A user's beam line joins an ultra-high-vacuum chamber through a short tube. The piece wanted here fixes that tube to the chamber's CF63 port.

Requirements:
- Port side: knife-edge face, 114 outside, recess 82.5, knife tip on 77.2, 2 mm copper gasket, eight 5/16-24 × 31.75 bolts on 92.2 with 1.6 washers. The port's threads are 14.2 deep.
- Tube: stainless, 50.8 outside, 47.5 bore, square to the port and on its axis. It stays in place for good.
- Someone may lean on the tube's far end with 250 N, about 53 from the sealing face.
- No gap that traps gas on the vacuum side, and no step in the bore.
- The knife edge must survive the joining.
- Bake at 120 °C; 50 a year.

A permanent, gas-free joint means a weld, and it has to be on the vacuum side. A weld outside would leave the gap round the tube open to the vacuum.

So the tube enters from the back, into a socket of 50.9 that goes 11.5 deep and stops on a ledge 6 behind the sealing face. The socket holds the tube square with 0.05 of play a side, and it backs the tube up when someone leans on it. The moment is 250 × 47 = 11.8 N m, which gives only 4 MPa in the tube.

The bore through the ledge is 47.5, the same as the tube's, so the seam is flush and a torch reaches it through the bore. It lies 14.5 inside the foot of the knife edge, far enough to keep the worst heat away.

The rest is a turned 304L flange, 17.5 thick, which gives the bolts 12.5 of thread.

CAD program (FreeCAD, mm):

```python
"""Adapter flange."""

from math import radians, tan

import FreeCAD as App
import Part
from FreeCAD import Vector

UNF_5_16_CLEAR = 8.4  # 5/16-24
CF63_D, CF63_THICK = 114, 17.5
CF63_CIRCLE, CF63_BOLTS = 92.2, 8
CF63_WALL, CF63_TIP = 82.5, 77.2
KNIFE_DEPTH, RECESS_DEPTH = 0.65, 1.2
KNIFE_SLOPE, KNIFE_STEEP = 20, 60  # air side and vacuum side, from the face
KNIFE_ROOT = 0.5  # flat between the air side and the recess wall
FLANGE_CHAMFER = 0.5
MARK_W, MARK_DEPTH = 1.2, 0.35  # vee groove round the rim
LEAK_GROOVE_W, LEAK_GROOVE_DEPTH = 2, 0.6  # for the helium probe; its cutter stays above the knife tip
SEAT_PLAY = 0.05
STUB_D, STUB_BORE = 50.8, 47.5  # 2 inch tube
STUB_SEAT = 6  # from the adapter's sealing face to the tube's end

rim, middle = CF63_D / 2, CF63_THICK / 2
wall, tip = CF63_WALL / 2, CF63_TIP / 2
at_wall = KNIFE_DEPTH + (wall - KNIFE_ROOT - tip) * tan(radians(KNIFE_SLOPE))
foot = tip - (RECESS_DEPTH - KNIFE_DEPTH) / tan(radians(KNIFE_STEEP))
bore, seat = STUB_BORE / 2, STUB_D / 2 + SEAT_PLAY

# Half section as (radius, height), with the sealing face on z = 0
section = [
    # bore and tube seat
    (bore, RECESS_DEPTH),
    (bore, STUB_SEAT),
    (seat, STUB_SEAT),
    (seat, CF63_THICK),
    # chamfered rim with its vee groove
    (rim - FLANGE_CHAMFER, CF63_THICK),
    (rim, CF63_THICK - FLANGE_CHAMFER),
    (rim, middle + MARK_W / 2),
    (rim - MARK_DEPTH, middle),
    (rim, middle - MARK_W / 2),
    (rim, FLANGE_CHAMFER),
    (rim - FLANGE_CHAMFER, 0),
    # gasket recess with its knife edge
    (wall, 0),
    (wall, at_wall),
    (wall - KNIFE_ROOT, at_wall),
    (tip, KNIFE_DEPTH),
    (foot, RECESS_DEPTH),
]
points = [Vector(r, 0, z) for r, z in section]
outline = Part.makePolygon(points + points[:1])
flange = Part.Face(outline).revolve(Vector(0, 0, 0), Vector(0, 0, 1), 360)

cutters = []

# Bolt holes
hole = Part.makeCylinder(UNF_5_16_CLEAR / 2, CF63_THICK + 2, Vector(CF63_CIRCLE / 2, 0, -1))
for i in range(CF63_BOLTS):
    cutters.append(hole.rotated(Vector(0, 0, 0), Vector(0, 0, 1), i * 360 / CF63_BOLTS))

# Leak grooves, midway between bolts, with a round end at the recess wall
half = LEAK_GROOVE_W / 2
end = Part.Arc(Vector(wall, half, 0), Vector(wall - half, 0, 0), Vector(wall, -half, 0)).toShape()
sides = Part.makePolygon([
    Vector(wall, -half, 0),
    Vector(rim + 5, -half, 0),
    Vector(rim + 5, half, 0),
    Vector(wall, half, 0),
])
groove = Part.Face(Part.Wire([end] + sides.Edges)).extrude(Vector(0, 0, LEAK_GROOVE_DEPTH))
for angle in (180 / CF63_BOLTS, 180 / CF63_BOLTS + 180):
    cutters.append(groove.rotated(Vector(0, 0, 0), Vector(0, 0, 1), angle))

result = flange.cut(cutters)
Part.show(result)
```
